Two arms reach back from the crossbar of a free-standing trainer, each to a stand that keeps the machine from falling backward. Datum: the crossbar's rear face.

- The crossbar is 12.7 mm thick and has a reamed 12.7 mm hole for the arm. Its front side is free for a fastener.
- The stand hangs from an eye of 12.7 mm bore and 16 mm width, centred 191 mm behind the datum, with a level 5 mm pin hole across its middle. It must neither turn nor slide off.
- If the 35 kg machine leans back, each arm takes 170 N upward at the eye.
- The arm must not work loose in the crossbar.
- Indoor use. Quantity: 40 a year.

This is a cantilever: 170 N × 191 mm = 32.5 N m at the crossbar. I make it from 14.3 mm bar, left as drawn in the middle, and turn only the two ends in a collet. The bar's own shoulders then locate the crossbar in front and the eye behind.

The front end is a knurled pilot, 0.04 mm over the hole, so it presses in and cannot turn. It is 12.4 mm long, slightly less than the plate, so an M6 screw and washer pull the shoulder up tight. The pilot's root is the weakest section, at about 165 MPa, and the knurl notches it further. Hence 42CrMo4.

The rear end is a 12.66 mm journal, 16 mm long, with a 5 mm cross hole in its middle for a spring pin through the eye. This hole must lie level when the arm is pressed in, since the arm cannot be turned afterwards.

CAD program (build123d, mm):

```python
"""Rear arm. Z points forward from the crossbar's rear face, X up; the cross hole lies level, along Y."""

import math
from typing import NamedTuple
from build123d import *

def tan(degrees):
    return math.tan(math.radians(degrees))


ROD = 12.7
JOURNAL = 12.66  # slips into the eye's 12.7 H7 bore
EDGE = 0.5  # lead-in chamfers
PRESS = 0.04
PIN_D = 5
EYE_W = 16
PITCH = {4: 0.7, 5: 0.8, 6: 1, 8: 1.25, 12: 1.25, 12.7: 1.27, 20: 1}  # ISO coarse threads to M8; M12 x 1.25, 1/2-20 UNF, M20 x 1
BAR_X = 42
REAR_X = -149
REAR_ARM_D = 14.287
REAR_PILOT_L = 12.4  # knurled, and pressed into the crossbar; drawn without the knurl
REAR_ARM_L = BAR_X - REAR_X - EYE_W / 2
UP = (Align.CENTER, Align.CENTER, Align.MIN)
POINT = 1 / tan(59) / 2  # length of a drill's point, in diameters


class Bore(NamedTuple):
    at: tuple
    way: tuple
    d: float
    depth: float
    thread: float = 0  # length of a thread of size d
    mouth: float = 0  # diameter of a 90 degree countersink
    reamed: bool = False
    hand: int = 1  # -1: a left-hand thread


def tapped(at, way, size, length, hand=1):
    return Bore(at, way, size, length + 2 * PITCH[size], thread=length, hand=hand)


def cross_hole(z, across, d=PIN_D, x=0):
    """A pin's hole along Y, through a piece of that width."""
    return Bore((x, across / 2, z), (0, -1, 0), d, across + 1)


def drill(*bores):
    for bore in bores:
        core = bore.d - PITCH[bore.d] if bore.thread else bore.d
        with Locations(Plane(bore.at, z_dir=bore.way)):
            Cylinder(core / 2, bore.depth, align=UP, mode=Mode.SUBTRACT)
            with Locations((0, 0, bore.depth)):
                Cone(core / 2, 0, core * POINT, align=UP, mode=Mode.SUBTRACT)
            if bore.thread:
                Cylinder(bore.d / 2, bore.thread, align=UP, mode=Mode.SUBTRACT)
            if bore.mouth:
                Cone(bore.mouth / 2, 0, bore.mouth / 2, align=UP, mode=Mode.SUBTRACT)


def step(d, z0, z1, mode=Mode.ADD):
    """One diameter of a round piece."""
    with Locations((0, 0, z0)):
        Cylinder(d / 2, z1 - z0, align=UP, mode=mode)


def rims(piece, *places):
    """The round edges about Z with these diameters and heights."""
    return [e for e in piece.edges().filter_by(GeomType.CIRCLE)
            if any(abs(e.radius - d / 2) < 1e-3 and (e.arc_center - Vector(0, 0, z)).length < 1e-3 for d, z in places)]


REAR_ARM_HOLES = [cross_hole(-REAR_ARM_L - EYE_W / 2, ROD)]
REAR_ARM_THREAD = tapped((0, 0, REAR_PILOT_L), (0, 0, -1), 6, 12)

with BuildPart() as arm:
    step(JOURNAL, -REAR_ARM_L - EYE_W, -REAR_ARM_L)
    step(REAR_ARM_D, -REAR_ARM_L, 0)
    step(ROD + PRESS, 0, REAR_PILOT_L)
    chamfer(rims(arm, (JOURNAL, -REAR_ARM_L - EYE_W), (ROD + PRESS, REAR_PILOT_L)), EDGE)
    drill(REAR_ARM_THREAD, *REAR_ARM_HOLES)

result = arm.part
```
